- Keeps chips out of a ball nut and grease in, at both ends of a nut pair; one design must serve both.
- Shaft: 50 across, with a right-hand ball groove of lead 10, arch radius 3.3, root 44.4 and edges rounded to 0.9, turning at up to 1,200 rpm. The ring must not drag on it.
- Seat: a round recess in the nut's end, 61 across and 7 deep, with a 0.4 radius at its floor. Nothing may stand out of it.
- Two M4 set screws enter radially at mid-depth, and their tips can reach in to radius 28.9. Counted anticlockwise from where the groove crosses mid-depth, looking at the nut's end, they come at 54° and 234° in one nut, and at 154° and 334° in the other.
- -10 to 60 °C, grease and coolant mist.
- 6,000 a year.

Temperature sets the gaps. Acetal slides well and stands grease, but shrinks more than steel: at -10 °C the bore closes by about 0.07 a side. A gap of 0.1 to crest and groove therefore just stays open while the ring is centred; off centre, it can rub lightly. At 60 °C the 60.8 ring slightly outgrows its recess, and a slit, 2 wide at the back and 0.3 at the face, takes that up.

A helical rib fills the shaft's groove. It ends at the slit, just short of one turn, so two mould halves can part along its crest without an unscrewing core.

The ring is hollow from behind, with a 2.5 face and outer wall and a 1.2 lip, to keep the walls thin. Four drilled pockets, 4.1 across and 1.5 deep, serve the screws of either nut. The tips stand in them and stop the ring turning or coming out, without having to press on it. A 3 mm web backs each pocket, where only 1 mm of wall is left. Three shallow nicks mark the face.

The part in build123d (millimetres):

```python
"""Wiper. Its face is toward +z; its helical rib passes the middle on the x axis, opposite the slit."""

from math import atan, cos, degrees, pi, radians, sin, tan
from build123d import *

SHAFT_D = 50
LEAD = 10
BALL_D = 6.35
BALL_CIRCLE = 50.8
GROOVE_R, CONTACT_ANGLE = 3.3, 45  # gothic arch
PLAY = 0.04  # of one nut along the shaft, set by the grade of its balls
SHOULDER_R, SHOULDER_RISE = 0.9, 0.05  # the groove's rounded edges begin at 71 degrees, and would run out this far beyond the land
LEAD_ANGLE = degrees(atan(LEAD / (pi * BALL_CIRCLE)))
LAND = (BALL_CIRCLE - SHAFT_D) / 2  # from a ball's centre to the shaft's crest, and to the nut's bore
ARCH = (GROOVE_R - BALL_D / 2) * sin(radians(CONTACT_ANGLE))  # a flank's centre lies off the ball's, radially
ARCH_SIDE = ARCH - PLAY / 4  # and sideways
FLANGED_L, SPACER_T, PLAIN_L = 67, 10, 77
FLANGE_T = 16
FLANGED_SLOT_Z, FLANGED_SLOT_ANGLE, PLAIN_SLOT_Z = -16.5, 152, -20  # each nut's first ball return; the groove passes opposite it
DRAFT = 0.5
WIPER_D = 60.8
RECESS_DEPTH = 7
WIPER_CHAMFER = 0.5
WIPER_GAP = 0.1  # to the shaft's crest, shoulders and groove alike
WIPER_T, WIPER_BORE = RECESS_DEPTH, SHAFT_D + 2 * WIPER_GAP
NICK_W, NICK_DEPTH = 0.6, 0.5
SLIT_W, SLIT_DRAFT = 2, 7  # at the back; it closes to 0.3 at the face
WIPER_WALL, WIPER_LIP, WIPER_FACE, WIPER_FILLET = 2.5, 1.2, 2.5, 0.6  # hollow from behind
POCKET_D, POCKET_DEPTH, WEB_W = 4.1, 1.5, 3  # drilled; a web across the hollow backs each pocket


def polar(r, angle, z=0):
    return Vector(r * cos(radians(angle)), r * sin(radians(angle)), z)


def radial(r, angle, z):
    """A place whose z axis points away from the screw's."""
    return Plane(polar(r, angle, z), x_dir=(0, 0, 1), z_dir=polar(1, angle)).location


def groove_angle(z):
    """The angle at which the ball groove passes z, counted from the flange's seat."""
    return (FLANGED_SLOT_ANGLE + 180 + 360 * (z - FLANGED_SLOT_Z) / LEAD) % 360


SPACER_Z = -FLANGED_L - SPACER_T
PLAIN_ANGLE = groove_angle(SPACER_Z + PLAIN_SLOT_Z + LEAD / 2)  # so that both nuts' grooves are in step
FLANGED_WIPER_Z, PLAIN_WIPER_Z = FLANGE_T - WIPER_T / 2, SPACER_Z - PLAIN_L + WIPER_T / 2
POCKET_ANGLES = [side + angle for side in (0, 180)  # wound home, a wiper brings one pair under the screws of either nut
                 for angle in (90 - groove_angle(FLANGED_WIPER_Z), groove_angle(PLAIN_WIPER_Z) - PLAIN_ANGLE)]
POCKETS = [radial(WIPER_D / 2, angle, 0) for angle in POCKET_ANGLES]


def one_turn(section):
    """A section square to the helix (x is the radius), swept from half a turn before the x axis to half a turn after."""
    with BuildPart() as turn:
        with BuildLine():
            Helix(LEAD, LEAD, BALL_CIRCLE / 2)
        with BuildSketch(Plane.XZ.rotated((LEAD_ANGLE, 0, 0))):
            add(section)
        sweep(is_frenet=True)
    return Pos(0, 0, -LEAD / 2) * Rot(0, 0, 180) * turn.part


def groove(inward, gap=0):
    """One turn of the gothic arch with its rounded edges: inward for the shaft, outward for a nut; less a gap, a wiper's rib."""
    with BuildSketch() as section:
        for side, mode in (1, Mode.ADD), (-1, Mode.INTERSECT):
            with Locations((-ARCH, side * ARCH_SIDE)):
                Circle(GROOVE_R - gap, mode=mode)
        split(bisect_by=Plane.YZ)
        with Locations((LAND - SHOULDER_RISE - gap, 0)):
            Rectangle(1, LEAD - 0.5, align=(Align.MAX, Align.CENTER))
        fillet(section.vertices().group_by(Axis.X)[1].sort_by_distance((0, 0, 0))[:2], SHOULDER_R + gap)
    return one_turn(Pos(BALL_CIRCLE / 2, 0) * Rot(0, 0, 180 if inward else 0) * section.sketch)


def wiper_slit():
    with BuildPart() as slit:
        with BuildSketch(Plane.XY.offset(-WIPER_T / 2)):
            with Locations((-BALL_CIRCLE / 2, 0)):
                Rectangle(2 * WIPER_T, SLIT_W)
        extrude(amount=WIPER_T, taper=SLIT_DRAFT)
    return slit.part


pockets = POCKETS

rib, slit, back = groove(inward=True, gap=WIPER_GAP), wiper_slit(), Plane.XY.offset(-WIPER_T / 2)
with BuildPart() as wiper:
    Cone(WIPER_D / 2, WIPER_D / 2 - WIPER_T * tan(radians(DRAFT)), WIPER_T)
    chamfer(wiper.edges().sort_by(Axis.Z)[0], WIPER_CHAMFER)
    Hole(WIPER_BORE / 2)
    add(rib)
    Box(2 * WIPER_D, 2 * WIPER_D, WIPER_T, mode=Mode.INTERSECT)
    with BuildSketch(back):
        Circle(WIPER_D / 2 - WIPER_WALL)
        Circle(WIPER_BORE / 2 + WIPER_LIP, mode=Mode.SUBTRACT)
    extrude(amount=WIPER_T - WIPER_FACE, taper=DRAFT, mode=Mode.SUBTRACT)
    fillet(wiper.edges(Select.LAST).group_by(Axis.Z)[-1], WIPER_FILLET)
    with BuildSketch(back):
        with Locations(*[Rot(0, 0, angle) * Pos(WIPER_BORE / 2 + WIPER_LIP / 2, 0) for angle in POCKET_ANGLES]):
            Rectangle(WIPER_WALL, WEB_W, align=(Align.MIN, Align.CENTER))
    extrude(amount=WIPER_T - WIPER_FACE / 2, taper=-DRAFT)
    add(slit, mode=Mode.SUBTRACT)
    for at in pockets:
        with Locations(at):
            Hole(POCKET_D / 2, POCKET_DEPTH)
    with BuildSketch(Plane.XY.offset(WIPER_T / 2)):  # a nick at each of the other quarters
        with PolarLocations(SHAFT_D / 2, 3, -90, 270):
            Rectangle(WIPER_D / 4, NICK_W)
    extrude(amount=-NICK_DEPTH, mode=Mode.SUBTRACT)

result = wiper.part
```
